Design the part that hangs the right side of a solar wiring box on a building. A mirrored one serves the left.

- Datum: the edge where the box's side meets its back; x outward, y up the wall from mid-height.
- The box side is 279 mm high, of 1.2 mm mild steel, and must not be pierced, since the box is sealed.
- Wall screws: 5 mm, two on this side, with heads 9.5 mm across. They are already in the wall when the box is hung, and one person does it.
- Load: box weight and cable tugs, up to 100 N downward on this side.
- Room: 25 mm outward from the box side, as the 280 mm wide box may take up 330 mm of wall.
- Outdoors, painted with the box.
- 3,000 a year.

One person has to hang the box on screws that are already in the wall, so the flange has keyholes. Each has a 12 mm hole that passes the 9.5 mm head and a 7.2 mm slot that rises 8 mm. The box is set over the heads and drops until the screws sit at the top of the slots. Screws drilled into a wall are easily 1 mm out. A 10 mm hole would leave the heads only 0.25 mm each way, and a 5.5 mm slot would leave the screws the same, even before paint, so the box might not go on. The 12 mm hole leaves the heads 1.25 mm each way and the 7.2 mm slot leaves the screws 1.1 mm, so at least 1 mm remains under 0.1 mm of paint. The heads are still 2.3 mm wider than the slots, which hold them. The left flange, as a mirror image, has the same keyholes.

The part is a 1.2 mm mild-steel angle, laser-cut with one bend. It can be spot-welded to the box side, which needs no hole. The upright leg is 12 mm high and leaves 9.6 mm of flat above the bend for the welds. The leg on the wall is 25 mm wide, which takes up all the room allowed, and puts the screws 12.5 mm from the box, clear of its side.

If one screw took all 100 N, the bearing stress would be 100 / (5 × 1.2) = 17 MPa, which is small for steel. The outer corners are rounded to 10 mm.

CAD program (OpenSCAD, mm):

```openscad
// Right flange.

$fn = 96;

SPAN = 330;
W = 280;
D = 279;
T = 1.2;  // sheet and inside bend radius
FLANGE_W = (SPAN - W) / 2;
FLANGE_H = 12;
FLANGE_R = 10;
// for 5 mm wall screws up to 1 mm out of place, head of ISO 7045 M5
KEYHOLE_Y = [-102, 98];
KEYHOLE_D = 12;
KEYHOLE_SLOT = 7.2;
KEYHOLE_RISE = 8;
eps = 0.01;

function arc(c, r, from, to, n = 24) =
    [for (i = [0 : n]) let (a = from + (to - from) * i / n) c + r * [cos(a), sin(a)]];

module keyhole() {
    circle(d = KEYHOLE_D);
    hull()
        for (y = [0, KEYHOLE_RISE])
            translate([0, y]) circle(d = KEYHOLE_SLOT);
}

// bent sheet, seen along y; runs past the free edge, which the outline trims
module profile() {
    bend = [2 * T, 2 * T];
    polygon(concat(
        [[0, FLANGE_H]],
        arc(bend, 2 * T, 180, 270),
        [[FLANGE_W + eps, 0], [FLANGE_W + eps, T]],
        arc(bend, T, 270, 180),
        [[T, FLANGE_H]]
    ));
}

// seen from above, with the free corners rounded
module outline() {
    length = D - 2 * T;
    hull() {
        translate([-eps, -length / 2]) square([eps + T, length]);
        for (s = [-1, 1])
            translate([FLANGE_W - FLANGE_R, s * (length / 2 - FLANGE_R)]) circle(FLANGE_R);
    }
}

intersection() {
    rotate([90, 0, 0])
        linear_extrude(D, center = true) profile();
    translate([0, 0, -eps])
        linear_extrude(FLANGE_H + 2 * eps)
            difference() {
                outline();
                for (y = KEYHOLE_Y)
                    translate([FLANGE_W / 2, y]) keyhole();
            }
}
```
